The plug of a charging-point tester needs four of these for the phases and neutral, 12,000 a year. The Type 2 standard fixes the contact at 6 mm across, with its tip 4 mm behind the plug's face. Measured back from that face, the pin stands free in a bore down to 29 mm, then passes a 6.2 mm hole in a plastic wall that ends at 33. Behind the wall is a recess of 9.3 mm, 2 deep. From 35 mm on, a plastic post 8 mm across closes the recess; it has a 4.3 mm hole, 6 long. A stranded 1.5 mm² copper core comes from behind and has to be joined permanently. The pin carries 10 A and sees up to 30 N each way as the plug goes in and out.

I turn it from brass C360 bar in one piece, contact and wire joint together, and plate it with silver for a low contact resistance.

A collar 9 mm across and 2 mm thick fills the recess, so the wall takes the pull and the post takes the push. On the wall it bears on π/4 × (9² − 6.2²) = 33 mm², and 30 N gives 0.9 MPa, which is little for a plastic.

The core is soldered into a cup: 4 mm outside to pass the post's hole, and 10 mm long, so that 4 mm stands out behind. Its bore of 1.8 mm, 7 mm deep, takes the strands.

Current is no problem. The 6 mm shank has 28 mm², so 10 A is 0.35 A/mm², and the cup's ring of 10 mm² carries 1 A/mm². The tip tapers to 4.2 mm over 1.5 mm and finds its way into the station's contact.

The model, in OpenSCAD:

```openscad
// Power pin.

$fn = 96;

FACE_Z = 8;
BLOCK_H = 33.5;
PIN_SETBACK = 4;
SHOULDER = 1.5;
SHOULDER_Z = FACE_Z + BLOCK_H;
FOOT_Z = SHOULDER_Z + SHOULDER;
POWER_PIN_D = 6;
PIN_COLLAR = 2;
CUP_D = 4;
CUP_H = 10;
CUP_DEPTH = 7;
CUP_BORE = 1.8;

// A solid about Z through corners [diameter, z].
module turned(corners) {
    rotate_extrude()
        polygon([for (c = corners) [c[0] / 2, c[1]]]);
}

// A turned piece from its outside corners, top down, with a drilled hole in its top.
module drilled(outside, bore, depth) {
    top = outside[0][1];
    bottom = outside[len(outside) - 1][1];
    hole = [[0, top - depth - 0.3 * bore], [bore, top - depth], [bore, top]];
    turned(concat(hole, outside, [[0, bottom]]));
}

// A contact pin from its wire cup to its tip; z = 0 behind the collar.
function pin_outside(d, setback) =
    let (tip = FACE_Z + setback - FOOT_Z)
    [
        [CUP_D - 0.4, CUP_H],
        [CUP_D, CUP_H - 0.2],
        [CUP_D, 0],
        [d + 3, 0],
        [d + 3, -PIN_COLLAR],
        [d, -PIN_COLLAR],
        [d, tip + d / 4],
        [0.7 * d, tip]
    ];

drilled(pin_outside(POWER_PIN_D, PIN_SETBACK), CUP_BORE, CUP_DEPTH);
```
